Several controller and switch chips in a server run too warm bare. One cooler should serve them all: six per server, 12,000 a year.

The chips are 25 x 25 mm, stand 2.5 mm above their boards and give off 5 to 8 W. Fan air always passes along the same axis of the chip. In the tightest place a graphics card lies 13.6 mm above the chip's top. The boards are our own, so their layout round the chip can follow this part. It has to stay put with the board upright and must come off for repair.

Air along one axis and 12,000 pieces a year point to an extrusion: 6063-T6 aluminium, sawn to 40 mm lengths with the fins along the air.

The profile is 40 mm wide and 12.5 mm high, which leaves 1.1 mm under the card. On a 2 mm base stand 1 mm fins at 3.9 mm pitch. The gaps are 2.9 mm wide and 10.5 mm deep, easy to extrude.

Two sprung push pins through the board hold it upright and still let it come off. They need room for 5.5 mm heads, so the second fin from each side is left out of the profile, giving a 6.8 mm channel. Then the only machining after the saw is two 3.1 mm holes, at opposite corners and clear of the chip.

Nine fins give 9 x 2 x 10.5 x 40 = 7,560 mm². At an assumed 30 W/m²K, 8 W warms them about 35 K above the air. That is an estimate, to be tested.

CAD program (OpenSCAD, mm):

```openscad
// Chip heat sink.

$fn = 96;

SIDES = [1, -1];
COMB_WIDTH = 40;
COMB_BASE = 2;
COMB_HEIGHT = 12.5;
COMB_FIN = 1;
COMB_COUNT = 11;
COMB_LONG = 40;
PUSH_X = 15.6;
PUSH_HOLE = 3.1;
eps = 0.01;

// Two opposite corners of a chip's heat sink, on top of its base.
function push_pins(length) = [for (s = SIDES) [s * PUSH_X, s * (4 - length / 2)]];

module comb_section(width, base, height, fin, count) {
    translate([-width / 2, 0])
        square([width, base]);
    for (i = [0 : count - 1])
        if (i != 1 && i != count - 2)
            translate([-width / 2 + (width - fin) / (count - 1) * i, 0])
                square([fin, height]);
}

difference() {
    rotate([90, 0, 0])
        linear_extrude(height = COMB_LONG, center = true)
            comb_section(COMB_WIDTH, COMB_BASE, COMB_HEIGHT, COMB_FIN, COMB_COUNT);

    for (p = push_pins(COMB_LONG))
        translate([p[0], p[1], -eps])
            cylinder(d = PUSH_HOLE, h = COMB_BASE + 2 * eps);
}
```
